- Top or bottom member of a glass lifter's square frame. It also stores vacuum, at least 0.6 l, to hold the pane if the pump stops.
- Datum: the middle of the rail's length.
- The frame is 390 mm wide. Its side members are 50 mm square tubes, flush front and back with this rail.
- Each end is closed by a 5 mm plate, inside the 390 mm.
- Two round port bosses, 17.8 mm in diameter, are welded into the outer wall on its centre line, 12 and 36 mm to one side of the middle.
- Loads: 0.8 bar from outside; up to 0.9 kN m of bending from an arm at each end when a pane lies flat.
- It must stay airtight outdoors.
- 400 a year.

Storing vacuum in the frame itself saves a separate tank and its brackets, so the member has to be a closed tube. A 50 × 50 × 4 mm S355 square tube sits flush with the side members and welds to them.

It is sawn to 380 mm, which leaves room for the two end plates. The inside is 42 × 42 mm, so the rail holds about 0.67 l.

Bending decides the strength: 0.9 kN m over about 9,800 mm³ is 92 MPa. The air pressure adds only a few MPa to the flat walls.

Two 18 mm holes take the port bosses with 0.1 mm of clearance a side, close enough for a tight seam. They pierce the outer wall only. Their centres lie on the neutral line when the pane is flat, so they cost little strength where the arms load the rail most.

The part in build123d (millimetres):

```python
"""Tank rail."""

import math
from build123d import *

FRAME = 390
TUBE, TUBE_WALL, TUBE_R = 50, 4, 6
TANK_END = 5  # top and bottom rail are closed, and are the two vacuum reserves
TANK_LENGTH = FRAME - 2 * TANK_END
TANK_PORTS = (-36, -12)  # to the grip valve, and from the check valve
TANK_BOSS_HOLE = 18


def tube_section(width, height, wall, radius):
    with BuildSketch() as section:
        RectangleRounded(width, height, radius)
        RectangleRounded(width - 2 * wall, height - 2 * wall, radius - wall, mode=Mode.SUBTRACT)
    return section.sketch


def rounded_outline(*corners):
    """A polygon of (x, y) or (x, y, corner radius)."""
    with BuildSketch() as outline:
        Polygon(*[corner[:2] for corner in corners], align=None)
        for corner in corners:
            if len(corner) == 3:
                fillet(outline.vertices().sort_by_distance(corner[:2])[0], corner[2])
    face = outline.sketch.face()
    return face if face.normal_at().Z > 0 else -face


def turned(profile):
    """A round piece from its (diameter, z) or (diameter, z, radius) corners."""
    with BuildPart() as piece:
        with BuildSketch(Plane.XZ):
            add(rounded_outline(*[(d / 2, *rest) for d, *rest in profile]))
        revolve(axis=Axis.Z)
    return piece.part


def drill(at, along, d, depth, point=False):
    """The room that a drill takes, for subtracting."""
    tip = d / 2 / math.tan(math.radians(59)) if point else 0
    return Plane(at, z_dir=along).location * turned([(0, 0), (d, 0), (d, depth), (0, depth + tip)])


with BuildPart() as rail:
    extrude(Plane.YZ * tube_section(TUBE, TUBE, TUBE_WALL, TUBE_R), amount=TANK_LENGTH / 2, both=True)
    for x in TANK_PORTS:
        add(drill((x, TUBE / 2, 0), (0, -1, 0), TANK_BOSS_HOLE, TUBE_WALL), mode=Mode.SUBTRACT)

result = rail.part
```
